A 280 mm wide rubber belt drives a tracked robot through mud and grit. This wheel turns the belt, forward and back.

Datum: the wheel's axis and middle plane.
- Belt: pitch 90 mm, wrapping the wheel at a pitch radius of 186.2 mm. Its rubber lies between radii 175 and 200.
- Drive pockets: cut right through the belt, 54 mm along it and 26 mm wide, centred on the middle plane.
- Guide horns on both sides of the middle plane: 28 mm apart, reaching 22 mm inward from the rubber.
- Shaft: 70 mm pilot, and a flange with eight M12 threads on a 100 mm circle, whose face is 10 mm inboard of the middle plane.
- Torque: 560 N m driving, 700 N m braking.
- The belt presses on the wheel with up to 13 kN.
- 120 a year.

Grit wears this wheel out long before load breaks it, so it is laser-cut from 450 HB plate and needs no hardening afterwards. The plate is 20 mm thick, which leaves 4 mm to the guide horns on each side and 3 mm in the pockets.

The pitch circle holds 2π × 186.2 / 90 = 13 teeth. They rise from a rim of 175 mm radius, on which the rubber lies, to 196 mm, so the tips stay below the belt's outer face. Each tooth tapers from about 42 mm at the rim toward 22 at its rounded tip and enters the 54 mm pocket with room for grit. Even if one tooth takes all 3.8 kN of braking, its root sees under 15 MPa.

Both flanks are the same, so a worn wheel can be turned over. Six 78 mm holes save 4.5 kg. The bore is 70.3 mm, a loose fit on the pilot, and the bolt holes are drilled.

The model, in CadQuery:

```python
"""Sprocket. Its axis is z, and one face lies at z = 0, so the wheel's middle plane is at z = 10."""

import math
import cadquery as cq

BELT_PITCH, BELT_LINKS, TEETH = 90, 44, 13
BELT_IN = 175
LUG_PHASE = -20  # where the lugs on the belt's outside begin; the pockets lie midway between them, and the teeth are turned to meet these
PITCH_R = TEETH * BELT_PITCH / math.tau
WHEEL_X = (BELT_LINKS - TEETH) * BELT_PITCH / 4
WHEEL_T, TOOTH_R = 20, 196
HUB_PILOT = 70
HUB_BOLT_R = 50
HUB_BOLTS = 8
CLEAR = {3: 3.4, 5: 5.5, 6: 6.6, 8: 9, 10: 11, 12: 13.5, 16: 17.5, 20: 22}


def make_sprocket():
    first = -90 - math.degrees((LUG_PHASE + BELT_PITCH / 2 - 2 * WHEEL_X) / PITCH_R)
    tooth = (
        cq.Workplane("XY")
        .polyline([(BELT_IN - 6, -24), (TOOTH_R, -11), (TOOTH_R, 11), (BELT_IN - 6, 24)])
        .close()
        .extrude(WHEEL_T)
        .edges("|Z and >X")
        .fillet(6)
    )
    wheel = cq.Workplane("XY").circle(BELT_IN).extrude(WHEEL_T)
    for k in range(TEETH):
        wheel = wheel.union(tooth.rotate((0, 0, 0), (0, 0, 1), first + 360 * k / TEETH))
    return (
        wheel.faces(">Z")
        .workplane(origin=(0, 0, WHEEL_T))
        .hole(HUB_PILOT + 0.3)
        .polarArray(114, 30, 360, 6)
        .hole(2 * 39)
        .polarArray(HUB_BOLT_R, 0, 360, HUB_BOLTS)
        .hole(CLEAR[12])
    )


result = make_sprocket()
```
